One pulley is to serve five places in a robot arm's belt drives: three motor shafts and two gear inputs. That makes 1,500 a year.

The belt is HTD 5M, 9 mm wide, and its back stands 1.7 mm above the tooth tips. Drives run 1:1 at up to 5,000 rpm and see 4.4 N m at peak, in both directions. Belt pull should stay under 200 N.

Every shaft is 14 mm, with a 17 mm shoulder as datum and at least 12 mm of seat beyond it. A 5 × 5 × 10 key with round ends lies with its top 9 mm from the axis and its middle 6 mm from the shoulder.

The belt is laid on from one side. The pulley at its other end guides the opposite edge of the belt. The pulley must not creep along the shaft, and must come off with a hand tool.

With 32 teeth the pitch radius is 25.5 mm, and 4.4 N m pulls the belt with 173 N. That meets the limit and leaves ample metal round the bore.

I turn it from 6061-T6 bar and then cut the grooves. Their tips are rounded by 0.48 mm to spare the belt.

There is one flange, 57 mm across and 1.2 mm thick. It stands 1.9 mm above the belt's back, and the other end is open for laying the belt on. The toothed part is 10.8 mm wide for the 9 mm belt, so the whole pulley is 12 mm long and fits the shortest seat.

A keyway takes the torque: 4.4 / 0.007 = 630 N on about 12 mm² of key flank is some 50 MPa. An M4 set screw bears on the key and stops creep. It passes through a tooth, not a groove, so only one tooth is cut. But a tooth is about 1.7 mm wide and the hole 4 mm: it opens into the grooves on both sides, and the belt's teeth run over its edges. These must be deburred and rounded before a belt goes on. Beside the hole that tooth still carries 5 of the belt's 9 mm.

The model, in build123d:

```python
"""Pulley 5M. One flange; the two pulleys of a belt have theirs on opposite sides."""

import math
from collections import namedtuple
from build123d import *

STOCK = 2  # on machined faces
LEAD_IN = 0.5
THREAD = {3: 0.5, 4: 0.7, 5: 0.8, 6: 1, 8: 1.25, 10: 1.5, 12: 1}  # pitches; that of M12 is a fine one
TAP_DRILL = {3: 2.5, 4: 3.3, 5: 4.2, 6: 5, 8: 6.8, 10: 8.5, 12: 11}
CLEAR = {3: 3.4, 4: 4.5, 5: 5.5}
HEAD = {3: 5.5, 4: 7, 5: 8.5, 6: 10, 8: 13, 10: 16}
NOTCH_RUN = 8  # how far an open counterbore runs on
Motor = namedtuple("Motor", "frame length flange pilot pcd shaft shaft_length brake encoder")
MOTOR_400 = Motor(60, 114, 6, 50, 70, 14, 24, 30, 22)
MOTOR_50 = Motor(40, 87, 5, 30, 46, 8, 16, 26, 17)
COLLAR = 3
Bearing = namedtuple("Bearing", "bore d width")
B684, B698, B6800, B6903, B6805, B6807, B6810, B6706 = (Bearing(*b) for b in ((4, 9, 4), (8, 19, 6), (10, 19, 5), (17, 30, 7), (25, 37, 7), (35, 47, 7), (50, 65, 7), (30, 37, 4)))
Pulley = namedtuple("Pulley", "pitch teeth tip groove depth tip_r width flange flange_d back screw belt")
PULLEY_5M = Pulley(5, 32, 49.8, 3.1, 2.16, 0.48, 10.8, 1.2, 57, 1.7, 4, 9)  # HTD 5M
PULLEY_3M = Pulley(3, 36, 33.6, 1.8, 1.28, 0.3, 7.5, 1, 38, 1.2, 3, 6)  # HTD 3M
FLANK = 7  # of the grooves, a side
CLAMP_WALL, CLAMP_LENGTH, SLIT, PINCH_SEAT = 6, 10, 1.2, 5.5  # the hollow pulleys' clamp hubs; from the slit's middle to the screw's head
X = Vector(1, 0, 0)
Y = Vector(0, 1, 0)


def facing(at, way):
    """A plane that looks along way; its x is the piece's x where it can be."""
    return Plane(at, x_dir=Y if abs(Vector(way).X) > 0.5 else X, z_dir=way)


def polar(r, angle):
    return r * math.cos(math.radians(angle)), r * math.sin(math.radians(angle))


def evenly(count, first=0):
    return [first + k * 360 / count for k in range(count)]


def rod(at, way, d, length):
    return Solid.make_cylinder(d / 2, length, facing(at, way))


def block(x0, x1, y0, y1, z0, z1):
    (x0, x1), (y0, y1), (z0, z1) = sorted((x0, x1)), sorted((y0, y1)), sorted((z0, z1))
    return Solid.make_box(x1 - x0, y1 - y0, z1 - z0, Plane((x0, y0, z0)))


def turned(profile, plane=Plane.XY):
    """A profile of (radius, height), revolved about the plane's z."""
    return Solid.revolve(Face(Wire.make_polygon([(r, 0, z) for r, z in profile])), 360, Axis.Z).moved(plane.location)


def join(*solids):
    add(list(solids))


def take(*solids):
    add(list(solids), mode=Mode.SUBTRACT)


Cut = namedtuple("Cut", "kind way points d depth over more", defaults=(0, 0, 0, None))


def sunk(points, way, d, over=STOCK, island=None):
    """Counterbores and spot faces, given by their floors; island is the diameter of a boss that stays in the middle."""
    return Cut("bore", Vector(way), [Vector(p) for p in points], d, 0, over, island)


def drilled(points, way, d, depth):
    return Cut("drill", Vector(way), [Vector(p) for p in points], d, depth)


def tapped(points, way, size, depth, through=False):
    return Cut("tap", Vector(way), [Vector(p) for p in points], size, depth, more=through)


def drill_depth(cut):
    """How deep the drill's full diameter goes."""
    if cut.kind == "tap":
        return cut.depth + (2 * THREAD[cut.d] + 0.5 if cut.more else 2 * THREAD[cut.d])
    return cut.depth + (0.8 if cut.kind == "ream" else 0.5)


def drill_size(cut):
    return {"tap": TAP_DRILL.get(cut.d), "ream": round(cut.d - 0.2, 1) if cut.d < 13 else cut.d - 0.25, "drill": cut.d}[cut.kind]


def slab(plane, w, h, r, height):
    with BuildSketch(plane) as shape:
        Circle(r) if 2 * r >= w == h else SlotOverall(w, h) if 2 * r >= h else RectangleRounded(w, h, r)
    return Solid.extrude(shape.sketch.face(), plane.z_dir * height)


def removed(cut, at):
    """The metal that a feature takes at one of its points."""
    plane, r = facing(at, cut.way), cut.d / 2
    if cut.kind == "face":
        everything = slab(plane, 900, 900, 1, 60)
        return everything.cut(*[slab(facing(Vector(c), cut.way), w, h, radius, 60) for c, w, h, radius in cut.more]) if cut.more else everything
    if cut.kind == "pocket":
        return slab(plane, *cut.more, cut.over + 1)
    if cut.kind == "notch":
        out = cut.more[cut.points.index(at)]
        return slab(Plane(at + out * NOTCH_RUN / 2, x_dir=out, z_dir=cut.way), cut.d + NOTCH_RUN, cut.d, r, cut.over + 1)
    if cut.kind == "seat":
        return turned([(0, 0), (r + LEAD_IN, 0), (r, -LEAD_IN), (r, -cut.depth), (0, -cut.depth)], plane)
    if cut.kind == "groove":
        radius, first, last = cut.more
        with BuildSketch(plane) as groove_:
            SlotArc(Edge.make_circle(radius, start_angle=0, end_angle=last - first), cut.d, rotation=first)
        return Solid.extrude(groove_.sketch.face(), cut.way * (cut.over + 1))
    if cut.kind == "bore" and cut.more:
        return turned([(cut.more / 2, 0), (r, 0), (r, cut.over + 1), (cut.more / 2, cut.over + 1)], plane)
    if cut.kind in ("bore", "spot"):
        return rod(at - cut.way * cut.depth, cut.way, cut.d, cut.depth + cut.over + (cut.over > 0))
    if cut.kind == "countersink":
        return turned([(0, 0), (r, 0), (0, -r)], plane)
    core, deep = drill_size(cut) / 2, drill_depth(cut)
    tip = [(core, -deep), (0, -deep - core * math.tan(math.radians(31)))]
    if cut.kind == "drill":
        return turned([(0, 0), (r, 0), *tip], plane)
    full = cut.depth + (2 * THREAD[cut.d] if cut.kind == "tap" and cut.more else 0)
    mouth = [(r + 0.3, 0), (r, -0.3)] if cut.kind == "ream" else [(r, 0)]
    return turned([(0, 0), *mouth, (r, -full), (core, -full), *tip], plane)


def machine(cuts):
    for cut in cuts:
        take(*[removed(cut, at) for at in cut.points])


def lathed(profile, cuts=()):
    with BuildPart() as piece:
        with BuildSketch(Plane.XZ):
            Polygon(*profile[0], *profile[1], align=None)
        revolve(axis=Axis.Z)
        machine(cuts)
    return piece.part


PULLEY_KEY = (5, 10, 3)
SMALL_KEY = (2, 6, 1.2)
KEY_ROOM = 0.3  # over a key, in the hub
Hub = namedtuple("Hub", "pulley bore key clamp", defaults=(None, 0))
HUBS = {"Pulley 5M": Hub(PULLEY_5M, MOTOR_400.shaft, PULLEY_KEY), "Hollow pulley 5M": Hub(PULLEY_5M, B6807.bore - COLLAR, clamp=1),
        "Pulley 3M": Hub(PULLEY_3M, MOTOR_50.shaft, SMALL_KEY), "Hollow pulley 3M": Hub(PULLEY_3M, B6805.bore - COLLAR, clamp=-1)}


def height_of(pulley):
    return pulley.flange + pulley.width


def ends_of(hub):
    """z = 0 is the back of the pulley's flange."""
    return -CLAMP_LENGTH * (hub.clamp < 0), height_of(hub.pulley) + CLAMP_LENGTH * (hub.clamp > 0)


def key_top(bore, key):
    return bore / 2 + key[0] - key[2]


def groove_angles(p):
    """A tooth stands over the set screw."""
    return evenly(p.teeth, 180 / p.teeth)


def groove_root(p):
    """The radius on which the middles of the grooves' round bottoms lie."""
    return p.tip / 2 - p.depth + p.groove / 2


def tip_centre(p):
    """The middle of the arc that blends a flank into the rim, beside a groove on the x axis."""
    across, along = Vector(polar(1, 90 + FLANK)), Vector(polar(1, FLANK))
    foot = X * groove_root(p) + across * (p.groove / 2 + p.tip_r)
    return foot + along * (math.sqrt((p.tip / 2 - p.tip_r) ** 2 - foot.dot(across) ** 2) - foot.dot(along))


def toothed_outline(p):
    """Round bottom, flanks, tip arcs and land, groove after groove."""
    centre, across = tip_centre(p), Vector(polar(1, 90 + FLANK))
    out, other = centre.normalized(), lambda v: Vector(v.X, -v.Y)
    low, high, crest, rim = X * groove_root(p) + across * p.groove / 2, centre - across * p.tip_r, centre + (out - across).normalized() * p.tip_r, centre + out * p.tip_r
    with BuildLine() as pitch:
        ThreePointArc(other(rim), other(crest), other(high))
        Line(other(high), other(low))
        ThreePointArc(other(low), X * (p.tip / 2 - p.depth), low)
        Line(low, high)
        ThreePointArc(high, crest, rim)
        ThreePointArc(rim, polar(p.tip / 2, 180 / p.teeth), other(rim).rotate(Axis.Z, 360 / p.teeth))
    return Face(Wire([edge.rotate(Axis.Z, a) for a in groove_angles(p) for edge in pitch.edges()]))


def pulley_profile(hub, stock=0):
    p, (back, front), r = hub.pulley, ends_of(hub), hub.bore / 2
    rim, h, collar = p.tip / 2 + stock, height_of(p), r + CLAMP_WALL
    outside = [(p.flange_d / 2, 0), (p.flange_d / 2, p.flange), (rim, p.flange), (rim, h)]
    if hub.clamp > 0:
        outside += [(collar, h), (collar, front - 0.4), (collar - 0.4, front)]
    if hub.clamp < 0:
        outside[:0] = [(collar - 0.4, back), (collar, back + 0.4), (collar, 0)]
    return outside, [(r + 0.4, front), (r, front - 0.4), (r, back + 0.4), (r + 0.4, back)]


def cross_slit(hub):
    """The two sides of the slit that frees half of a clamp hub from its pulley."""
    root = height_of(hub.pulley) * (hub.clamp > 0)
    return [root + hub.clamp * (0.3 + z) for z in (0, SLIT)]


def pinch_seat(hub):
    return Vector((hub.bore + CLAMP_WALL) / 2, -PINCH_SEAT, (cross_slit(hub)[1] + ends_of(hub)[hub.clamp > 0]) / 2)


def pinch_cuts(hub):
    seat = pinch_seat(hub)
    return [sunk([seat], -Y, HEAD[3] + 0.5, hub.bore / 3), drilled([seat], -Y, CLEAR[3], PINCH_SEAT - 1), tapped([seat], -Y, 3, 13)]


def keyway(bore, key, z0, z1):
    return block(0, key_top(bore, key) + KEY_ROOM, -key[0] / 2, key[0] / 2, z0, z1)


name = "Pulley 5M"

hub = HUBS[name]
p, bore, key, clamp = hub
teeth = toothed_outline(p)
with BuildPart() as pulley:
    join(lathed(pulley_profile(hub, 1)))
    with BuildSketch(Plane.XY.offset(p.flange)):
        Circle(p.flange_d)
        add(teeth, mode=Mode.SUBTRACT)
    extrude(amount=p.width, mode=Mode.SUBTRACT)
    if clamp:
        take(block(0, p.tip, -p.tip, p.tip, *cross_slit(hub)), block(0, p.tip, -SLIT / 2, SLIT / 2, cross_slit(hub)[0], ends_of(hub)[clamp > 0]))
        machine(pinch_cuts(hub))
    else:
        take(keyway(bore, key, 0, height_of(p)))
        take(rod((0, 0, p.flange + p.width / 2), X, p.screw, p.tip / 2))  # set screw

result = pulley.part
```
